This arm carries the front left motor of a 250 g quadcopter and folds 47.5° on a 5 mm pin. Datum: the pin's axis; heights run from the frame's hinge seat toward the craft's top; "inboard" faces the body when folded.

- Frame: socket 8.7 mm across, height 0 to 1.7. Open stop behind the pin, radius 7.2 to 9.6, 1.5 mm inboard.
- Another arm's ring begins at 12.4.
- A 9.8 mm cam pushes toward the seat with 57 N. Its face rests at 5.2, with four ramps 1.4 high.
- Motor: axis 88.5 out, 2.2 inboard; face at 26.5; four M1.6 screws on a 12 mm circle.
- Leg: cap at 5.5, skirt round the pod's outer side to 9.5, two 1.7 mm screws 4.5 either side of the motor's axis.
- Light board, 4 wide and 0.8 thick: upright in the pod, 7.4 beyond the motor's axis, its foot at 13.5.
- An ABS cover, 1.1 thick, closes the belly side.
- Leads, bundled to 3.6 mm, leave inboard near the pin.

Loads at the motor: 1.5 N thrust, 10 N sideways. 100,000 a year.

Ring, beam and motor pod are one PC-ABS moulding, tough enough for knocks. The beam is a channel 10.1 mm wide with 1.1 mm walls, open to the belly so that the leads can be laid in. It is 10.1 mm deep at the root, where bending is greatest, and 7.6 mm at the pod.

The ring is 13 mm across. An 8.4 mm spigot enters the frame's socket, and a 10 mm cup on the other side takes the cam, with four matching ramps on its floor. A heel 3 mm wide meets the stop.

The leads need a notch in the inboard wall, 3.8 mm wide at its floor and 5.8 mm deep, just where the sideways push bends the arm most. A 3 mm sill below it and an outer wall doubled to 2.2 mm make up for some of that. The notch remains the weak spot, to be tested at 10 N.

Two ledges for the cover's hooks stand over windows in the keel, so the mould opens straight, without slides.

The part in CadQuery (millimetres):

```python
"""Front left arm. The pin's axis is z, which points to the belly; the frame's hinge seat is at z = 44.5, so a height in the brief is 44.5 - z. Inboard is +y once the part is mirrored, at the end."""

import math
import cadquery as cq

SIDES = (1, -1)
WALL = 1
INSIDE_R = 0.6
DRAFT, LEAN = math.tan(math.radians(0.7)), math.tan(math.radians(3))  # of walls, and of faces where the mould's halves shut on each other
BOSS_D = 3.6
PILOT_D = 1.35
SCREW_L = 5
ARM_INNER, ARM_OUTER, ARM_WALL, ARM_DRAFT, ARM_COVER_T = -2.2, 7.9, 1.1, 0.025, 1.1
RING_D, RING_BORE, RING_FLOOR, SPIGOT_D = 13, 10, 1.5, 8.4
HEEL_R = 9.8
HEEL_W = 3
NOTCH_U, NOTCH_DEPTH, SILL_W = (7, 10.8), 5.8, 3
SLEEVE_U = 22.5
SLEEVE_V = 3
SLEEVE_DROP = 3.9
SLEEVE_D = 3.6
CLIP_U = (16, 45)
CLIP_L = 2.2
CLIP_V = (5, 6.55)
CLIP_T = 1.1
LENGTH, HEADING, FOLD, ROOT, FACE = 88.5, 47, 47.5, 42.5, 39
RING_LOW, RING_HIGH, SEAT = 32.4, 42.5, 44.5
FLARE, FLARE_R = 14, 12
KEEL = [(-8, 32.4), (12, 32.4), (88.5, 31.4)]
POD_R, POD_FOOT_R, Z_POD, POD_PAD, SKIRT_H, SKIRT_U = 10.3, 9.9, 18, 1.7, 4, -4
LEG_SCREW_V = 4.5
LIGHT_U = 7.4
LIGHT_W = 4
LIGHT_DROP = 8
PIN_D = 5
PIN_PLAY = 0.1
LOBES, LOBE_H, LOBE_SPAN, LOBE_LAND, LOBE_R = 4, 1.4, 27, 2, 2.9  # ramps of 40 degrees, which outlast half the fold and the cam's lash on its pin
MOTOR_PCD = 12
MOTOR_LEAD_U = -5.8
MOTOR_SCREW_D = 1.6
MOTOR_SCREWS = [(a * MOTOR_PCD / math.sqrt(8), b * MOTOR_PCD / math.sqrt(8)) for a in SIDES for b in SIDES]
THIN_BOARD_T = 0.8

AXIS = [(0, 0)]
ARM_PLAN = [(-3, ARM_INNER, 0), (LENGTH - FLARE, ARM_INNER, FLARE_R), (LENGTH - 5.5, ARM_INNER - FLARE + 5.5, 0), (LENGTH - 1, ARM_INNER - 4, 0),
            (LENGTH - 1, ARM_OUTER, 0), (2.5, ARM_OUTER, 5), (-3, 4.5, 0)]
COVER_PLAN = [(6.3, ARM_INNER, 0), (LENGTH - FLARE, ARM_INNER, FLARE_R), (LENGTH - 5.2, ARM_INNER - FLARE + 5.2, 0), (LENGTH - 2.3, ARM_INNER - 2.6, 0),
              (LENGTH - 1.4, ARM_INNER, 3), (LENGTH - 2.3, ARM_INNER + 2.6, 0), (LENGTH - 3.4, ARM_INNER + 6, 0), (LENGTH - 3.4, ARM_OUTER, 0), (6.3, ARM_OUTER, 0)]
COVER_FALL = (ROOT - FACE) / (LENGTH - 20)
# Where along the arm the cover is hooked, and the level of its underside there
CLIPS = [(u, ROOT - COVER_FALL * (u - 8) - ARM_COVER_T) for u in CLIP_U]


def box_corners(x0, x1, y0, y1, r=0):
    (x0, x1), (y0, y1) = sorted((x0, x1)), sorted((y0, y1))
    return [(x0, y0, r), (x1, y0, r), (x1, y1, r), (x0, y1, r)]


def outline(corners, level=0.0, inset=0.0, plane="XY"):
    """A polygon with rounded corners (x, y, radius), drawn inward by inset, at a level above the plane."""
    corners = [(*c, 0)[:3] for c in corners]
    if sum(a[0] * b[1] - a[1] * b[0] for a, b in zip(corners, corners[1:] + corners[:1])) < 0:
        corners = corners[::-1]
    spots, bends = [cq.Vector(x, y, level) for x, y, _ in corners], []
    for k, spot in enumerate(spots):
        before, after = (spot - spots[k - 1]).normalized(), (spots[(k + 1) % len(spots)] - spot).normalized()
        turn = math.atan2(before.cross(after).z, before.dot(after))
        inward = cq.Vector(0, 0, 1).cross((before + after).normalized())
        spot, way = spot + inward * (inset / math.cos(turn / 2)), math.copysign(1, turn)
        radius = corners[k][2] and max(corners[k][2] - way * inset, 0.2)
        reach = radius * math.tan(abs(turn) / 2)
        bends.append((spot - before * reach, spot + inward * (way * radius * (1 / math.cos(turn / 2) - 1)), spot + after * reach, radius))
    edges = []
    for (start, middle, end, radius), following in zip(bends, bends[1:] + bends[:1]):
        if radius:
            edges.append(cq.Edge.makeThreePointArc(start, middle, end))
        edges.append(cq.Edge.makeLine(end, following[0]))
    return cq.Wire.assembleEdges(edges).moved(cq.Location(cq.Plane.named(plane)))


def block(corners, z0, z1, inset=0.0, draft=DRAFT, plane="XY"):
    """The outline at z0, drawn to z1 and narrowing by the draft on its way."""
    base = outline(corners, z0, inset, plane)
    if draft:
        solid = cq.Solid.makeLoft([base, outline(corners, z1, inset + draft * abs(z1 - z0), plane)], True)
    else:
        solid = cq.Solid.extrudeLinear(base, [], cq.Plane.named(plane).zDir * (z1 - z0))
    return cq.Workplane(obj=solid)


def across(corners, y0=-20, y1=20):
    """A side profile (x, z), drawn from y0 to y1."""
    return block(corners, -y0, -y1, draft=0, plane="XZ")


def posts(places, z0, z1, d, draft=DRAFT):
    """Bosses or holes from z0 to z1, d across at z1 and wider by the draft at z0."""
    height, way = abs(z1 - z0), math.copysign(1, z1 - z0)
    if draft:
        post = cq.Solid.makeCone(d / 2 + draft * height, d / 2, height)
    else:
        post = cq.Solid.makeCylinder(d / 2, height)
    return cq.Workplane().newObject([post.moved(cq.Location(cq.Plane((x, y, z0), (1, 0, 0), (0, 0, way)))) for x, y in places])


def lead_in(places, mouth, way, d, size=0.3):
    """The chamfer at the mouth of a bore that runs up (way 1) or down from there."""
    return posts(places, mouth, mouth + way * size, d, draft=1)


def arm_top(drop=0.0):
    """The line of the arm's open face, from root to pod."""
    line = [(-15, ROOT), (8, ROOT), (LENGTH - 12, FACE), (LENGTH + 15, FACE)]
    return [(u, z - drop) for u, z in line]


def beam_body(inset):
    """The arm between ring and pod as one solid, less inset at its sides and keel."""
    keel = [(u + inset * shift, z + inset) for (u, z), shift in zip(KEEL, (0, 0.5, 0.6))]
    beam = block(ARM_PLAN, ROOT + 1, Z_POD, inset=inset - ARM_DRAFT * (ROOT + 1 - FACE), draft=ARM_DRAFT)
    beam = beam.intersect(across([*keel, (keel[-1][0], 50), (keel[0][0], 50)]))
    return beam.faces("<Z").edges().filter(lambda edge: edge.Length() > 40).fillet(max(1.8 - inset, 0.5))


def lobes(z, way, turn, d):
    """The ramps of a face cam, d across, standing on the level z; they rise evenly with the angle."""
    steps = ((-LOBE_SPAN, 0), (-LOBE_LAND, LOBE_H), (LOBE_LAND, LOBE_H), (LOBE_SPAN, 0))
    sections = [
        outline(box_corners(LOBE_R, d / 2 + 0.3, z - way * 0.3, z + way * rise), plane="XZ").rotate(cq.Vector(0, 0, 0), cq.Vector(0, 0, 1), angle)
        for angle, rise in steps
    ]
    lobe = cq.Workplane(obj=cq.Solid.makeLoft(sections, True)).intersect(posts(AXIS, z - 2, z + 2, d, draft=0))
    return cq.Workplane().newObject([lobe.rotate((0, 0, 0), (0, 0, 1), turn + k * 360 / LOBES).val() for k in range(LOBES)])


def channel_room():
    """The wire channel, which ends short of the ring."""
    return (
        beam_body(ARM_WALL)
        .cut(block(box_corners(-10, 4.5, -20, 20), 10, 50))
        .cut(posts(AXIS, 10, ROOT + 2, RING_D))
    )


def wire_notch():
    top, floor, round_ = ROOT + 1, ROOT - NOTCH_DEPTH, 1.8
    flare = LEAN * (top - floor)
    return [(NOTCH_U[0] - flare, top), (NOTCH_U[0], floor, round_), (NOTCH_U[1], floor, round_), (NOTCH_U[1] + flare, top)]


def clip_window(u, z):
    sections = [
        outline(box_corners(u - CLIP_L - LEAN * drop, u + LEAN * drop, CLIP_V[0] - LEAN * drop, CLIP_V[1] + DRAFT * drop), z - CLIP_T - drop)
        for drop in (0, z - Z_POD)
    ]
    return cq.Workplane(obj=cq.Solid.makeLoft(sections, True))


def channel_ribs():
    # The sill and the doubled wall that make up for the wires' notch, the saddle of the leads' sleeve, and the ribs on either wall that the cover rests on
    middle, seat, sill, doubled = ROOT - SLEEVE_DROP, SLEEVE_D / 2 + 0.03, ARM_INNER + SILL_W, ARM_OUTER - 2 * ARM_WALL
    rib = block([(RING_BORE / 2 + 0.5, -10), (RING_BORE / 2 + 0.5, sill), (NOTCH_U[1], sill, 3), (NOTCH_U[1] + 2 * SILL_W, ARM_INNER), (NOTCH_U[1] + 2 * SILL_W, -10)],
                ROOT - NOTCH_DEPTH - 0.1, Z_POD, draft=-DRAFT)
    rib = rib.union(block([(3, 15), (3, doubled), (NOTCH_U[1] - 1, doubled, 3), (NOTCH_U[1] + 5, ARM_OUTER), (NOTCH_U[1] + 5, 15)],
                          ROOT - ARM_COVER_T - 0.2, Z_POD, draft=-DRAFT))
    rib = rib.union(block(box_corners(SLEEVE_U - 0.6, SLEEVE_U + 0.6, SLEEVE_V - seat - 0.5, SLEEVE_V + seat + 0.5), middle - 1, Z_POD, draft=-DRAFT))
    for u, z in CLIPS:
        rib = rib.union(block(box_corners(u - CLIP_L - 0.8, u + 0.8, CLIP_V[1], 15), z - 0.1, Z_POD, draft=-DRAFT))
        rib = rib.union(block(box_corners(u - WALL, u, -10, ARM_INNER + ARM_WALL + 0.8), z, Z_POD, draft=-DRAFT))
    saddle = block(box_corners(SLEEVE_V - seat, SLEEVE_V + seat, middle - seat, middle + 4, seat - 0.01), SLEEVE_U - 1, SLEEVE_U + 1, draft=0, plane="YZ")
    return rib.intersect(beam_body(ARM_WALL / 2)).cut(saddle)


def pod_room(taper):
    floor = Z_POD + WALL
    return posts([(LENGTH, ARM_INNER)], FACE, floor, 2 * (POD_FOOT_R - WALL), draft=taper).faces("<Z").edges().fillet(INSIDE_R)


def cover_body(inset, above):
    """The strip that closes the channel, inset from the arm's sides and reaching so far above its face."""
    strip = block(COVER_PLAN, FACE - 2, ROOT + 2, inset=inset, draft=0)
    return strip.intersect(across([*arm_top(ARM_COVER_T), *arm_top(-above)[::-1]]))


pod, floor = [(LENGTH, ARM_INNER)], Z_POD + WALL
bosses = [(LENGTH, ARM_INNER + side * LEG_SCREW_V) for side in SIDES]
pads = [(LENGTH + u, ARM_INNER + v) for u, v in MOTOR_SCREWS]
taper = (POD_R - POD_FOOT_R) / (FACE - Z_POD)

part = (
    beam_body(0)
    .union(posts(AXIS, RING_HIGH, RING_LOW, RING_D - 0.3))
    .union(block(box_corners(-HEEL_R, -5, -HEEL_W / 2, HEEL_W / 2, 0.4), RING_HIGH, RING_LOW + 0.6))
    .union(posts(pod, FACE, Z_POD, 2 * POD_FOOT_R, draft=taper))
    .cut(across([*arm_top(), (LENGTH + 15, 50), (-15, 50)]))
)

# Channel with the cover's seat, and the pod with the step for the leg's skirt
part = (
    part.cut(channel_room())
    .cut(pod_room(taper))
    .cut(cover_body(ARM_WALL + 0.02, 1))
    .cut(block(box_corners(LENGTH + SKIRT_U, LENGTH + 15, -20, 20), FACE + 1, FACE - SKIRT_H, draft=LEAN))
    .cut(block(box_corners(LENGTH - 6, LENGTH, ARM_INNER, ARM_OUTER - 1), FACE + 1, FACE - ARM_COVER_T, draft=0))
    .cut(across(wire_notch(), ARM_INNER - 1, ARM_INNER + 2))
    .union(channel_ribs())
)

# Ledges that the cover's hooks slide under, each over a window in the keel
for u, z in CLIPS:
    part = part.union(block(box_corners(u - CLIP_L, u, CLIP_V[0], ARM_OUTER - ARM_WALL / 2), z, z - CLIP_T, draft=0))
    part = part.cut(clip_window(u, z))

# Pod: the pads of the motor's screws, leg bosses, the clip of the light board, and the motor's holes
part = part.union(posts(pads, floor, Z_POD + POD_PAD, BOSS_D)).union(posts(bosses, floor, FACE - WALL, BOSS_D))
for side in SIDES:
    part = part.union(block(box_corners(LENGTH - 0.55, LENGTH + 0.55, ARM_INNER + side * (LEG_SCREW_V + 1), ARM_INNER + side * (POD_FOOT_R - 0.6)),
                            FACE - SKIRT_H - 2, floor, draft=-DRAFT))
    part = part.union(block(box_corners(LENGTH + LIGHT_U - 1.3, LENGTH + POD_FOOT_R - 0.7, ARM_INNER + side * 1.3, ARM_INNER + side * 3.1, 0.4),
                            floor, FACE - SKIRT_H - 0.5))
part = part.cut(block(box_corners(LENGTH + LIGHT_U - 0.1, LENGTH + LIGHT_U + THIN_BOARD_T + 0.1, ARM_INNER - LIGHT_W / 2 - 0.1, ARM_INNER + LIGHT_W / 2 + 0.1),
                      FACE - SKIRT_H, FACE - LIGHT_DROP))

# Holes for thread-forming screws, with a lead-in
mouth, end = FACE - WALL, FACE - SCREW_L - 0.5
part = (
    part.cut(posts(bosses, mouth, end, PILOT_D - 2 * DRAFT * (mouth - end) + 0.02))
    .cut(lead_in(bosses, mouth, -1, PILOT_D - 0.1))
    .cut(posts(bosses, Z_POD, end - WALL, BOSS_D - 2 * WALL))  # cored from under the motor
    .cut(posts(pads, Z_POD, Z_POD + POD_PAD, MOTOR_SCREW_D + 0.2, draft=0))
    .cut(posts(pod, Z_POD, floor, 4.6, draft=0))
    .cut(block(box_corners(LENGTH + MOTOR_LEAD_U - 1.1, LENGTH + MOTOR_LEAD_U + 1.1, ARM_INNER - 2.1, ARM_INNER + 2.1, 0.9), Z_POD, floor, draft=0))
)

# Ring: a spigot whose end bears the cam's push, the pin's bore, the cup and its ramps
seat, ring_floor = SEAT - 0.02, RING_HIGH - RING_FLOOR
neck = seat - 0.2
part = (
    part.union(posts(AXIS, RING_HIGH, neck, SPIGOT_D))
    .union(posts(AXIS, neck, seat, SPIGOT_D - 2 * 0.2, draft=1))
    .cut(posts(AXIS, RING_LOW, ring_floor, RING_BORE))
    .cut(lead_in(AXIS, RING_LOW, 1, RING_BORE + 0.15))
    .union(lobes(ring_floor, -1, FOLD / 2 - HEADING, RING_BORE + 0.6))
    .cut(posts(AXIS, ring_floor, seat, PIN_D + PIN_PLAY, draft=0))
    .cut(lead_in(AXIS, seat, -1, PIN_D + PIN_PLAY, 0.25))
)

result = part.mirror("XZ")
```
